Both nose wheels sit in a small welded box that rocks on two pins, so that each wheel keeps to the floor. This is the wall of the box that takes a pin; there is one at each end. Heights are from the pin's axis. The side walls are 8 mm plates with outer faces 140 mm apart, reaching from 40.5 below to 45.5 above. The pin is 20 mm and turns in a bought flanged bush, 23 mm outside. Rocking must stop at 3 degrees each way: the fixed plate opposite, 2.6 mm away, has a 16.6 mm hole centred 34 above the pin, meant for a 13 mm M8 screw head. A pin brings up to 3.0 kN vertically and 1.0 kN along its axis. Floor dust and wet are normal.

Thrust along the pin bends this plate between the side walls, and that sets its thickness. 1.0 kN in the middle of a 124 mm span gives about 31 N m. Beside the holes for bush and stop screw 47 mm of width remains, and at 8 mm thick the stress is some 62 MPa. The material is S355, like the rest of the box.

The plate is laser cut, 140 × 78 mm, and covers the ends of both side walls. It is level with them at the top and stops 8 mm short at the bottom.

The 23 mm bush seat is reamed after welding, in line with the one opposite, since the seams would pull two finished holes out of line. An M8 thread 34 mm above the pin takes the stop screw. Its head has 1.8 mm of room in the hole, which at that radius is 3 degrees. Powder coating keeps off the rust.

The model, in FreeCAD:

```python
"""Rocker end."""

import FreeCAD as App
import Part
from FreeCAD import Vector

PLATE = 8
FLOOR_Z = 22
WHEEL_D = 125
AXLE_Z = WHEEL_D / 2
NOSE_DRIVE_X = 62
ROCKER_TOP = 108
ROCK_STOP_R = 34
BUSH_D = 23


plate = Part.makeBox(
    2 * (NOSE_DRIVE_X + PLATE),
    ROCKER_TOP - FLOOR_Z - 8,
    PLATE,
    Vector(-(NOSE_DRIVE_X + PLATE), FLOOR_Z + 8 - AXLE_Z, 0),
)
plate = plate.cut(Part.makeCylinder(BUSH_D / 2, PLATE + 2, Vector(0, 0, -1)))
plate = plate.cut(Part.makeCylinder(8 / 2, PLATE + 2, Vector(0, ROCK_STOP_R, -1)))

result = plate
Part.show(result)
```
